A small servo motor drives a toothed belt, and this part holds the motor and lets the belt be fitted and tensioned. Datum: the motor's axis, x towards the driven pulley.
- Motor: 1.7 kg, 60 mm square, pilot 50 x 3 mm, four M4 screws on a 70 mm circle from behind.
- Mounting: a flat cover with M5 threads at x = -8 and 16, y = ±41. The cover ends 52 mm from the axis on the -x side.
- The motor must slide 7 mm towards the pulley to take the belt, and 1.5 mm the other way for tension.
- For tensioning, a fixed seat faces -x at x = -50, 18.8 mm in front of the cover's mounting face.
- Two belt spans pull with about 50 N each.
- One fitter sets it with hand tools.
- 300 a year.

The fitter needs a fine, one-handed adjustment, so the plate carries its own tension screw. It is 5 mm S235, cut by laser, with one tab bent up, then tapped, tumbled and zinc plated.

Four slots for the M5 screws give 8.5 mm of travel: 7 mm in and 1.5 mm out. A 50.3 mm hole centres the motor, and its screws go into M4 threads in the plate, so no nuts are needed.

The tab is 20 mm wide and stands past the cover's edge, with its inner face 64.5 mm from the motor's axis. With the motor fully in, that face still clears the cover by 64.5 - 7 - 52 = 5.5 mm, and the bend begins 0.5 mm outside the cover's edge. An M5 thread in it lines up with the fixed seat. Turning the screw pushes on the seat and draws the motor back against the belts' 100 N. The four slot screws then hold it.

CAD program (FreeCAD, mm):

```python
"""J4 motor plate."""

import math
import FreeCAD as App
import Part
from FreeCAD import Vector

UP = Vector(0, 0, 1)
FRONT = Vector(1, 0, 0)
SIDE = Vector(0, 1, 0)
CLEARANCE = {5: 5.5}


def polar(r, angle):
    return r * math.cos(math.radians(angle)), r * math.sin(math.radians(angle))


def circle_of(pcd, count, start=0):
    """The points of a bolt circle."""
    return [polar(pcd / 2, start + 360 * k / count) for k in range(count)]


def line(a, b):
    return Part.LineSegment(a, b).toShape()


def arc(centre, r, start, end):
    """An arc in the XY plane, from one angle to another."""
    return Part.Arc(*[centre + Vector(*polar(r, a), 0) for a in (start, (start + end) / 2, end)]).toShape()


def joined(arcs):
    """The face inside arcs that are joined by straight lines."""
    edges = []
    for a, b in zip(arcs, arcs[1:] + arcs[:1]):
        edges += [a, line(a.valueAt(a.LastParameter), b.valueAt(b.FirstParameter))]
    return Part.Face(Part.Wire(edges))


SMALL_PILOT, SMALL_PCD, SMALL_M = 50, 70, 4
GASKET_GAP = 0.8
MOTOR_PLATE_T = 5
TAKE_UP = 1.5
GEAR_FACE_X = 105
J4_SLACK = 7
J4_PLATE_BOLTS = [(x, j * 41) for x in (-8, 16) for j in (1, -1)]
GEAR_COVER_T = 10
TENSION_X = 113
J4_MOTOR_X = GEAR_FACE_X - GASKET_GAP - GEAR_COVER_T - MOTOR_PLATE_T
J4_PLATE_SIZE = (74, 96)
J4_TAB = (67, 20, 30)  # to the middle of the sheet, width, height from the middle of the sheet
CORNER_R, HOLLOW_R, TAB_R = 16, 8, 4
BEND_R = MOTOR_PLATE_T  # inside radius: one thickness in sheet

# Half of the flat plate, up to where the tab starts
right = Vector(J4_PLATE_SIZE[0] / 2 - CORNER_R, J4_PLATE_SIZE[1] / 2 - CORNER_R, 0)
left = Vector(-right.x, right.y, 0)
hollow = Vector(-J4_PLATE_SIZE[0] / 2 - 10, J4_TAB[1] / 2 + HOLLOW_R, 0)
across = hollow - left
# the line between corner and hollow touches both circles
touch = math.degrees(math.atan2(across.y, across.x) - math.acos((CORNER_R + HOLLOW_R) / across.Length)) % 360
arcs = [arc(right, CORNER_R, 0, 90), arc(left, CORNER_R, 90, touch), arc(hollow, HOLLOW_R, touch - 180, -90)]
start, end = Vector(right.x + CORNER_R, right.y, 0), Vector(hollow.x, J4_TAB[1] / 2, 0)
corner_end, hollow_start = (c + Vector(*polar(r, touch), 0) for c, r in ((left, CORNER_R), (hollow, -HOLLOW_R)))
half = Part.Face(Part.Wire([
    arcs[0],
    line(right + Vector(0, CORNER_R, 0), left + Vector(0, CORNER_R, 0)),
    arcs[1],
    line(corner_end, hollow_start),
    arcs[2],
    line(end, Vector(end.x, 0, 0)),
    line(Vector(end.x, 0, 0), Vector(start.x, 0, 0)),
    line(Vector(start.x, 0, 0), start),
])).extrude(UP * MOTOR_PLATE_T)

# The tab, folded up
t = MOTOR_PLATE_T
outer, inner = -J4_TAB[0] - t / 2, -J4_TAB[0] + t / 2
top = J4_TAB[2] + t / 2
bend_x, bend_z = inner + BEND_R, t + BEND_R


def side_point(x, z):
    return Vector(x, -J4_TAB[1] / 2, z)


def bend_point(r):
    """The middle of the bend at a radius."""
    x, z = polar(r, 225)
    return side_point(bend_x + x, bend_z + z)


tab = Part.Face(Part.Wire([
    line(side_point(hollow.x, 0), side_point(bend_x, 0)),
    Part.Arc(side_point(bend_x, 0), bend_point(BEND_R + t), side_point(outer, bend_z)).toShape(),
    line(side_point(outer, bend_z), side_point(outer, top)),
    line(side_point(outer, top), side_point(inner, top)),
    line(side_point(inner, top), side_point(inner, bend_z)),
    Part.Arc(side_point(inner, bend_z), bend_point(BEND_R), side_point(bend_x, t)).toShape(),
    line(side_point(bend_x, t), side_point(hollow.x, t)),
    line(side_point(hollow.x, t), side_point(hollow.x, 0)),
])).extrude(SIDE * J4_TAB[1])
tab = tab.makeFillet(TAB_R, [e for e in tab.Edges
                             if abs(e.CenterOfMass.z - top) < 0.01 and abs(abs(e.CenterOfMass.y) - J4_TAB[1] / 2) < 0.01])

plate = half.multiFuse([half.mirror(Vector(0, 0, 0), SIDE), tab]).removeSplitter()

# It carries a motor of the 60 frame, and slides along x: by slack toward the driven pulley, and back to tension the belt
cuts = [Part.makeCylinder(SMALL_PILOT / 2 + 0.15, t + 2, Vector(0, 0, -1))]
for x, y in J4_PLATE_BOLTS:
    slot = joined([arc(Vector(x + TAKE_UP, y, -1), CLEARANCE[5] / 2, -90, 90),
                   arc(Vector(x - J4_SLACK, y, -1), CLEARANCE[5] / 2, 90, 270)])
    cuts.append(slot.extrude(UP * (t + 2)))

# Motor screws
for x, y in circle_of(SMALL_PCD, 4, 45):
    cuts.append(Part.makeCylinder(SMALL_M / 2, t + 2, Vector(x, y, -1)))

# Tension screw
cuts.append(Part.makeCylinder(5 / 2, t + 2, Vector(outer - 1, 0, TENSION_X - J4_MOTOR_X), FRONT))

result = plate.cut(cuts).removeSplitter()
Part.show(result)
```
